A drone's nose bay holds a computer and a radio, and needs a removable lid that also carries a 25 g satellite receiver on its inside. Measured aft from the front edge of the opening on the centre line, the opening is 132 mm long, 88 mm wide in front and 108 behind, with 16 mm corners. The hull's curved back rises about 30 mm over that length, and the lid continues it flush. A ledge 4 mm below the surface carries foam tape 4 mm wide and 3 mm thick, to be squeezed by a third. M3 threaded inserts lie 8.5 mm below the surface in 9.6 mm wells, at 10.5 mm aft and 26 mm to each side, and at 121.5 mm aft on the centre line. The receiver's ears are screwed on from below at 73 mm aft, 22 mm to each side and about 12 mm under the crown. It must see the sky through the lid. Flight at 100 km/h sucks with about 6 N, in sun and light rain. We need 30 a year.

The receiver has to see through the lid, which rules out aluminium and carbon. Sintered PA12 lets the signal pass and takes the hull's double curve without a mould, which 30 a year would not repay.

The skin is 2 mm thick. With the ledge 4 mm down, that leaves 2 mm for the 3 mm foam, the third of squeeze asked for. Bare skin would keep this only near the screws: so squeezed, the foam pushes with roughly 0.1 N per mm of edge, but at the rear the skin reaches 50 mm from the centre line to the foam and resists with only 0.027 N per mm for each mm of lift, so the rear corners would rise by about 0.1 / (0.1 + 0.027) = 0.8 mm and the foam there would be nearly slack against rain. Halfway along the sides the foam lies 46 mm from the centre line, and the skin would give way there too. So the lid has three ribs under the skin, 3 mm wide and 15 mm deep: one across, which runs from 112 mm aft on the centre line to 119 mm aft at 40 mm to each side, and one from each of its ends forward to 20 mm aft, 35 mm from the centre line. They clear the ledge and the rear well by 1.5 mm. With 20 mm of skin a rib has a second moment of area of about 2390 mm⁴. The foam then bends a side rib by 5 x 0.1 x 99⁴ / (384 x 1700 x 2390) = 0.03 mm, and lifts the ends of the cross rib, with some 9 N on each, by 9 x 41³ / (3 x 1700 x 2390) = 0.05 mm. Behind the cross rib some 12 mm of skin reach to the foam and give by 0.1 x 12³ / (3 x 1700 x 0.67) = 0.05 mm. The foam thus keeps about 0.9 mm of its 1 mm squeeze. The outline stands 0.4 mm inside the opening all round.

Three 9 mm bosses reach down 8.5 mm to the inserts. They seat there, so tightening a screw cannot crush the foam further. Each has a 3.4 mm hole and a 6.4 mm counterbore that sinks the head and leaves 4 mm under it.

Two 6 mm posts come down to the receiver's ears, with 1.75 mm pilot holes for tapping screws. The screws go in from inside, so they make no hole in the weather side.

CAD program (CadQuery, mm):

```python
"""Nose hatch, in the aircraft's axes: X to port, Y aft, Z up.
The front edge of the opening crosses the centre line at y = -458, z = 323 or so."""

import math
import cadquery as cq

SIDES = (1, -1)  # port, starboard


def paired(spots):
    return [(side * x, y) for x, y in spots for side in SIDES]


NOSE_Y, NOSE_Z = -584, 260
THRUST_Z = 283
FUSELAGE_ROWS = [(NOSE_Y, 5, 256, 264, NOSE_Z, 2, 2), (-581, 14, 250, 270, NOSE_Z, 2, 2), (-573, 24, 245, 277, 261, 2, 2), (-556, 37, 240, 288, 263, 2, 2), (-520, 53, 235, 303, 268, 2.1, 2),
                 (-444, 71, 230, 327, 277, 2.2, 2.1), (-340, 85, 221, 350, 284, 2.2, 2.2), (-240, 100, 214, 363, 288, 2.2, 2.2), (-130, 120, 210, 371, 296, 2.1, 2.1), (20, 118, 212, 373, 304, 2.2, 2),
                 (120, 102, 221, 367, 304, 2.3, 2), (200, 80, 233, 355, 300, 2.3, 2), (280, 54, 246, 335, 292, 2.1, 2), (350, 34, 254, 317, 285, 2, 2), (390, 28, 255, 311, THRUST_Z, 2, 2)]
FUSELAGE_WALL = 2.0
PILOT_SMALL = 1.75
NOSE_HATCH = [(44, -458), (54, -326)]
NOSE_LATCHES = [*paired([(26, -447.5)]), (0, -336.5)]
HATCH_GAP = 0.4
LATCH_DROP = 8.5
GNSS_SEATS, GNSS_EARS = [(-385, 332), (215, 343)], paired([(22, 0)])  # y, z
RIBS, RIB_DEPTH = [(0, -347.5), (38.8, -340.6), (33.5, -438), (36.5, -438), (42, -337), (0, -344.5)], 15  # port half of their plan, which passes inside the ledge and ahead of the rear well


def post(x, y, z0, z1, d):
    return cq.Workplane("XY", origin=(x, y, z0)).circle(d / 2).extrude(z1 - z0)


def prism(corners, z0, z1):
    """An upright prism on corners (x, y)."""
    return cq.Workplane("XY", origin=(0, 0, z0)).polyline(corners).close().extrude(z1 - z0)


def even(rows, count, sizes=3):
    """Rows at even steps on smooth curves that never overshoot the given ones."""
    steps = [math.hypot(b[0] - a[0], max(abs(v - u) for u, v in zip(a[1:1 + sizes], b[1:1 + sizes]))) ** 0.6 for a, b in zip(rows, rows[1:])]
    rates = [[(v - u) / h for u, v in zip(a, b)] for a, b, h in zip(rows, rows[1:], steps)]
    slopes = [rates[0], *([2 * p * q / (p + q) if p * q > 0 else 0 for p, q in zip(a, b)] for a, b in zip(rates, rates[1:])), rates[-1]]
    run, out = [0], []
    for step in steps:
        run.append(run[-1] + step)
    for i in range(count):
        s = i * run[-1] / (count - 1)
        k = min(sum(r <= s for r in run) - 1, len(steps) - 1)
        t, h = (s - run[k]) / steps[k], steps[k]
        out.append([(1 + 2 * t) * (1 - t) ** 2 * a + t * (1 - t) ** 2 * h * p + t * t * (3 - 2 * t) * b + t * t * (t - 1) * h * q for a, b, p, q in zip(rows[k], rows[k + 1], slopes[k], slopes[k + 1])])
    return out


def leans(rows, k, column, share=1):
    """By how much a wall measures more across the rows than square to the skin."""
    a, b = rows[max(k - 1, 0)], rows[min(k + 1, len(rows) - 1)]
    return math.hypot(1, share * (b[column] - a[column]) / (b[0] - a[0]))


def oval(y, half, z0, z1, mid, above, below):
    """A fuselage section: one closed curve that starts on the back's centre line."""
    points = []
    for k in range(20):
        s, c = math.sin(k * math.pi / 10), math.cos(k * math.pi / 10)
        high, n = (z1 - mid, above) if c > 0 else (mid - z0, below)
        r = (abs(s) ** n + abs(c) ** n) ** (-1 / n)
        points.append(cq.Vector(half * r * s, y, mid + high * r * c))
    return cq.Wire.assembleEdges([cq.Edge.makeSpline(points, periodic=True, parameters=list(range(21)))])


def hull(wall=0.0):
    """The fuselage's outer body, or the room that a wall leaves in it."""
    rows = even(FUSELAGE_ROWS, 26)
    if wall:
        rows = [(r[0], r[1] - wall * leans(rows, k, 1), r[2] + wall * leans(rows, k, 2), r[3] - wall * leans(rows, k, 3), *r[4:]) for k, r in enumerate(rows) if r[0] > NOSE_Y + 4]
    return cq.Workplane(obj=cq.Solid.makeLoft([oval(*r) for r in rows]))


def hull_row(y):
    return min(even(FUSELAGE_ROWS, 600), key=lambda r: abs(r[0] - y))


def back_z(x, y):
    """The height of the fuselage's back."""
    _, half, _, top, mid, n, _ = hull_row(y)
    return round(mid + (top - mid) * (1 - abs(x / half) ** n) ** (1 / n), 1)


def hatch_prism(plan, grow):
    """All that lies over a hatch, whose outline is grown by so much."""
    edge = [(x + grow, y + (-grow if k == 0 else grow if k == len(plan) - 1 else 0)) for k, (x, y) in enumerate(plan)]
    return prism(edge + [(-x, y) for x, y in edge[::-1]], 296, 390).edges("|Z").fillet(16 + grow)


antenna_y, antenna_z = GNSS_SEATS[0]
room = hull(FUSELAGE_WALL)

seats = [(x, y, back_z(x, y) - LATCH_DROP) for x, y in NOSE_LATCHES]
lid = hatch_prism(NOSE_HATCH, -HATCH_GAP).cut(room)

# ribs that hold the foam squeezed between the screws
ribs = prism(RIBS + [(-x, y) for x, y in RIBS[-2:0:-1]], 296, 385)
lid = lid.union(ribs.cut(room.translate((0, 0, -RIB_DEPTH))))

for x, y, z in seats:
    lid = lid.union(post(x, y, z, 385, 9))
for x, _ in GNSS_EARS:
    lid = lid.union(post(x, antenna_y, antenna_z - 3, 385, 6))
for x, _ in GNSS_EARS:
    lid = lid.cut(post(x, antenna_y, antenna_z - 4, antenna_z + 2.5, PILOT_SMALL))

lid = lid.intersect(hull())
for x, y, z in seats:
    lid = lid.cut(post(x, y, z - 1, 390, 3.4)).cut(post(x, y, z + 4, 390, 6.4))

result = lid
```
